A 4 mm steel wire rope leaves a winch at up to 0.6 m/s through a slot in the aluminium housing, and must not saw into the metal. Seen on the housing's face, with heights measured from the drum's axis, the slot is 76 mm long and 10 mm high, centred at 57 mm. The rope comes out at about that height and wanders along the slot as the drum's 70 mm of grooves fill and empty. The face is free from 31 to 70 mm high, and a steel bar stands 16 mm in front of it. Two M4 holes are tapped in the face for the guide's screws, 44 mm high and 22 mm to each side of the slot's middle. Dust is normal; 200 guides are needed a year.

The rope should touch something softer than itself that is cheap to make. Acetal slides well on steel without oil and machines or laser-cuts cleanly, so the guide is a flat 6 mm plate screwed over the slot.

Its own slot is 74 × 7 mm. That is smaller than the housing's opening by 1 mm at each end and 1.5 mm above and below, so a wandering rope meets plastic before aluminium. The 4 mm rope still has 3 mm of free height and doesn't rub in normal running.

The plate is 90 × 32 mm and extends further below the slot than above it. That makes room for two 4.5 mm screw holes, 13 mm under the slot's centre and out of the rope's way. At 6 mm thick it stays well clear of the bar. A flat part cut from sheet needs no mould at this volume.

CAD program (FreeCAD, mm):

```python
"""Rope guide. The origin is the slot's centre, 57 mm above the drum's axis, on the plate's outer face; x runs along the slot, y up and z toward the housing."""

import FreeCAD as App
import Part
from FreeCAD import Vector

WINCH_Y = 132
HOUSING_W = 192
BOTH = (-1, 1)

ROPE_SLOT_Y = 57
ROPE_SLOT = (76, 10)
ROPE_GUIDE_HOLES = [(HOUSING_W / 2, 44, WINCH_Y + s * 22) for s in BOTH]
KEEPER_T = 6

guide = Part.makeBox(90, 32, KEEPER_T, Vector(-45, -20, 0))
corners = [e for e in guide.Edges if abs(e.Length - KEEPER_T) < 1e-6]
guide = guide.makeFillet(4, corners)

r = 7 / 2
x = (ROPE_SLOT[0] - 2) / 2 - r
slot = Part.Wire([
    Part.LineSegment(Vector(-x, -r, 0), Vector(x, -r, 0)).toShape(),
    Part.Arc(Vector(x, -r, 0), Vector(x + r, 0, 0), Vector(x, r, 0)).toShape(),
    Part.LineSegment(Vector(x, r, 0), Vector(-x, r, 0)).toShape(),
    Part.Arc(Vector(-x, r, 0), Vector(-x - r, 0, 0), Vector(-x, -r, 0)).toShape(),
])
guide = guide.cut(Part.Face(slot).extrude(Vector(0, 0, KEEPER_T)))

for _, y, z in ROPE_GUIDE_HOLES:
    guide = guide.cut(Part.makeCylinder(2.25, KEEPER_T, Vector(z - WINCH_Y, y - ROPE_SLOT_Y, 0)))

result = guide
Part.show(result)
```
